A vehicle lift is raised by one hydraulic cylinder that pulls. We need its piston, 300 a year.

The barrel is honed to 90 mm. The rod is 50 mm in diameter, with an M24 x 3 thread tapped 46 mm deep in its end face. Oil acts on the rod side only, at up to 200 bar; the other side breathes to the tank. The stroke is 1,590 mm.

Purchasing has chosen a U-seal, 80 x 90 x 7 mm, and a split guide ring, 15 mm wide and 1.5 mm thick. The piston must carry both, and keep metal off the bore. It is fitted to the rod on the bench, before either enters the barrel, and must not work loose. Only its back face can then be reached with a tool.

The pull is 20 MPa on the ring between bore and rod, 4,398 mm², so 88 kN. All of it passes through the joint with the rod. I make piston and stud in one piece, turned from 42CrMo4 in one chucking. The weakest section is the 20 mm neck behind the thread: 88,000 / 314 = 280 MPa, against a yield of 650.

The body is 60 mm long and 89.5 mm in diameter, 0.25 mm clear of the bore all round. The guide ring's groove, 87 mm at its root, lies near the back. The seal's groove, 80 mm at its root and 8 mm wide, lies toward the rod, where the oil is.

The stud reaches 40 mm into the rod, and the piston's face seats on the rod's end. Two 8 mm holes in the back, 60 mm apart, take a pin spanner to draw it tight with thread lock.

The part in FreeCAD (millimetres):

```python
"""Piston. Its stud is drawn tight in the rod with thread lock, by a pin spanner in its back."""

import FreeCAD as App
import Part
from FreeCAD import Vector

BORE = 90
PISTON_L = 60
SPANNER_HOLE = (8, 8)
PISTON_SPANNER = 60
ROD_THREAD = 24
BOTH = (-1, 1)


def turned(*profile):
    """A profile of (diameter, z), revolved about z."""
    points = [Vector(d / 2, 0, z) for d, z in profile]
    face = Part.Face(Part.makePolygon(points + points[:1]))
    return face.revolve(Vector(0, 0, 0), Vector(0, 0, 1), 360)


PISTON_SEAL = 40
GUIDE_RING = 12

d, guide, seal, stud = BORE - 0.5, BORE - 3, BORE - 10, PISTON_L + 40
piston = turned(
    (0, 0), (d - 2, 0), (d, 1),
    (d, GUIDE_RING), (guide, GUIDE_RING), (guide, GUIDE_RING + 15.2), (d, GUIDE_RING + 15.2),
    (d, PISTON_SEAL), (seal, PISTON_SEAL), (seal, PISTON_SEAL + 8), (d, PISTON_SEAL + 8),
    (d, PISTON_L - 1), (d - 2, PISTON_L),
    (20, PISTON_L), (20, PISTON_L + 6), (ROD_THREAD, PISTON_L + 6),
    (ROD_THREAD, stud - 2), (ROD_THREAD - 4, stud), (0, stud),
)
hole_d, hole_depth = SPANNER_HOLE
piston = piston.cut([
    Part.makeCylinder(hole_d / 2, hole_depth, Vector(s * PISTON_SPANNER / 2, 0, 0))
    for s in BOTH
])

result = piston
Part.show(result)
```
